Between a 12 mm shaft and the welded lifting wheel of a screw feeder sits a hub, 400 a year, that must let the wheel be taken off from the front. The wheel's disc is 3 mm thick with an 18.2 mm centre hole and three countersunk M3 x 10 screws on a 30 mm circle; its front must stay flush, since a rail ends 1 mm from it, and 14 mm behind its rear face the shaft has a 16 mm collar to stop against and, midway, a flat 5.5 mm from the axis. The drive passes 2.5 N m, and 7 N m in a jam; the full wheel weighs 25 N, centred 20 mm ahead of the disc's rear face, and the feeder stands in a dry room.

The hub has to centre a thin disc, hold it square and pass on the torque. It is turned from 6061 bar, so bore, spigot and seat run true to each other, and stays bare, as 6061 needs no coat in a dry room.

An 18 mm spigot centres the disc and ends level with its front, clear of the rail. Behind it, a 40 mm face keeps the disc square under the overhanging load. The body is 14 mm long, which fills the space up to the shaft's collar and so fixes the wheel's place.

In a jam, the three M3 screws carry 7/0.015 = 467 N, 156 N each. They enter 7 mm, over twice their diameter, as suits aluminium; the threads are 9 mm deep, so the screws don't bottom.

An M5 thread runs in from the side, midway along the body, for a set screw on the shaft's flat. With a 20 mm radius, the hub hides a 12 mm set screw completely.

The model, in OpenSCAD:

```openscad
// Wheel hub.

$fn = 96;

PITCH = 0.5;  // M3
DISC_T = 3;
HUB_D = 40;
HUB_L = 14;
HUB_SPIGOT = 18;
HUB_CIRCLE = 30;
SHAFT_D = 12;
CHAMFER = 0.5;
eps = 0.01;

// Places children on a circle about z.
module ring_of(diameter, count, start = 0) {
    for (k = [0 : count - 1])
        rotate([0, 0, start + 360 * k / count])
            translate([diameter / 2, 0, 0])
                children();
}

// A hole down from the face at z = 0.
module drill(d, depth) {
    translate([0, 0, -depth])
        cylinder(d = d, h = depth + eps);
}

// A blind thread, drilled three pitches deeper.
module tap(d, pitch, depth) {
    drill(d - pitch, depth + 3 * pitch);
    drill(d, depth);
}

module hub() {
    difference() {
        rotate_extrude()
            polygon([
                [SHAFT_D / 2 + CHAMFER, -HUB_L],
                [HUB_D / 2 - CHAMFER, -HUB_L],
                [HUB_D / 2, -HUB_L + CHAMFER],
                [HUB_D / 2, 0],
                [HUB_SPIGOT / 2, 0],
                [HUB_SPIGOT / 2, DISC_T],
                [SHAFT_D / 2, DISC_T],
                [SHAFT_D / 2, -HUB_L + CHAMFER]
            ]);

        translate([0, HUB_D / 2, -HUB_L / 2])
            rotate([-90, 0, 0])
                drill(5, HUB_D / 2);

        // Wheel screws
        ring_of(HUB_CIRCLE, 3, 30)
            tap(3, PITCH, 9);
    }
}

hub();
```
